Upper skin of a drone's frame; a second plate lies 63.5 mm below. 150 a year; weight counts.

Millimetres from the craft's middle, y toward the tail:
- Arm clamps centred at (±47, -233), pointing outward 30° forward of square, and (±98, 98), 45° backward. On each: M4 screws 20 along and 15 across, both ways; an M4 lock screw at the centre; pinch bolts 17 along, both ways, and 29 to the left looking outward, keyed from above.
- Each clamp brings up to 62 N m, arm tip upward.
- Side webs: M4 at x = ±81, y = -188, -120, -52, 16. Tail web: (±20, 161).
- Battery rails: M3 at x = ±63, y = -20, 65, 150. Canopy stays: M4 at (±82, 140).
- Leads in 16 mm grommets: (±56, -178), (0, -260).
- A box lid, 137 x 109, lifts out at (0, -100).

An arm lifting at its tip squeezes this plate: 62 N m over 63.5 mm is 980 N a clamp. Shared by four screws in 1.5 mm sheet, that is 245 / (4 × 1.5) = 41 MPa of bearing, easy for 7075-T6.

Buckling matters more. The lid needs a window of 140 x 114 mm, which leaves a strip 33 mm wide each side. Between web screws 68 mm apart such a strip buckles at about 1,420 N, above what one clamp can bring, so 1.5 mm is enough.

Two more windows, 108 x 86 and 76 x 56 mm, save about 57 g where nothing is fixed. The outline follows the clamps and is the same left and right, though the pinch bolts aren't.

It is laser-cut flat. M4 holes are 4.5 mm and M3 holes 3.4 mm. Over the pinch bolts the holes are 6.6 mm, which passes a key but not the bolt's head.

CAD program (CadQuery, mm):

```python
"""Top plate."""

import cadquery as cq

CLEAR = {3: 3.4, 4: 4.5, 5: 5.5, 6: 6.6}  # clearance holes, ISO 273 medium
MOTOR_XY, ARM_Z, FRONT_SWEEP, REAR_SWEEP = 488, 416, 30, 45
FRONT_COLLAR = -480
REAR_COLLAR = -523
CLAMP_L = 58
CLAMP_RIB_Y = 15
CLAMP_SCREW_X = 20
PINCH_X = 17
PINCH_Y = 29
PLATE_T = 1.5
FRAME_TAIL = 172
TOP_EDGE = ((58, -286), (96, -224), (103, -150), (103, 15), (147, 94), (86, FRAME_TAIL))
TOP_WINDOWS = ((0, -100, 140, 114), (0, 22, 108, 86), (0, 114, 76, 56))
LEAD_HOLE, SIGNAL_HOLE, LEAD_HOLE_D = (0, -260), (56, -178), 16
WEB_X = 92
WEB_Y = -86
WEB_SCREW = 11
WEB_PITCH = 68
TAIL_SCREW_Y = 20
RAIL_Y = 65
RAIL_BOLT_X = 63
RAIL_PITCH = 85
CROWN = (140, 603)
KNOB_X = 82


def both_sides(points):
    return [(side * x, y) for x, y in points for side in (1, -1)]


def corners(x, y):
    return both_sides([(x, y), (x, -y)])


def place(x, y, z=0, angle=0):
    return cq.Location((x, y, z), (0, 0, 1), angle)


def xy(location):
    return location.toTuple()[0][:2]


ARMS = [place(side * MOTOR_XY, end * MOTOR_XY, ARM_Z, 90 + side * (end * sweep - 90))
        for end, sweep in ((-1, FRONT_SWEEP), (1, REAR_SWEEP)) for side in (1, -1)]
COLLARS = [arm * place(x, 0) for arm, x in zip(ARMS, [FRONT_COLLAR] * 2 + [REAR_COLLAR] * 2)]
CLAMPS = [collar * place(-CLAMP_L / 2, 0) for collar in COLLARS]
CLAMP_SCREWS = [xy(clamp * place(*at)) for clamp in CLAMPS for at in corners(CLAMP_SCREW_X, CLAMP_RIB_Y)]
CLAMP_BOLTS = [xy(clamp * place(*at)) for clamp in CLAMPS for at in both_sides([(PINCH_X, PINCH_Y)])]
WEBS = [place(side * WEB_X, WEB_Y, ARM_Z, 90 - 90 * side) for side in (1, -1)]
WEB_HOLES = [(k - 1.5) * WEB_PITCH for k in range(4)]
TAIL_WEB = place(0, FRAME_TAIL, ARM_Z, 90)
TAIL_HOLES = (-TAIL_SCREW_Y, TAIL_SCREW_Y)
WEB_BOLTS = [xy(web * place(-WEB_SCREW, y))
             for web, holes in zip([*WEBS, TAIL_WEB], (WEB_HOLES, WEB_HOLES, TAIL_HOLES)) for y in holes]
RAIL_BOLTS = both_sides([(RAIL_BOLT_X, RAIL_Y + k * RAIL_PITCH) for k in (-1, 0, 1)])
TOP_GROMMETS = [*both_sides([SIGNAL_HOLE]), LEAD_HOLE]
STAYS = both_sides([(KNOB_X, CROWN[0])])
edge = TOP_EDGE
thickness = PLATE_T
windows = TOP_WINDOWS
holes = {
    CLEAR[3]: RAIL_BOLTS,
    CLEAR[4]: CLAMP_SCREWS + [xy(clamp) for clamp in CLAMPS] + WEB_BOLTS + STAYS,
    CLEAR[6]: CLAMP_BOLTS,
    LEAD_HOLE_D: TOP_GROMMETS,
}
corner = 6

part = (
    cq.Workplane("XY")
    .polyline([*edge, *[(-x, y) for x, y in reversed(edge)]])
    .close()
    .extrude(thickness)
    .edges("|Z")
    .fillet(corner)
)

for x, y, width, length in windows:
    window = (
        cq.Workplane("XY")
        .box(width, length, thickness, centered=(True, True, False))
        .edges("|Z")
        .fillet(7)
        .translate((x, y, 0))
    )
    part = part.cut(window)

for d, places in holes.items():
    part = part.faces(">Z").workplane(origin=(0, 0, 0)).pushPoints(places).hole(d)

result = part
```
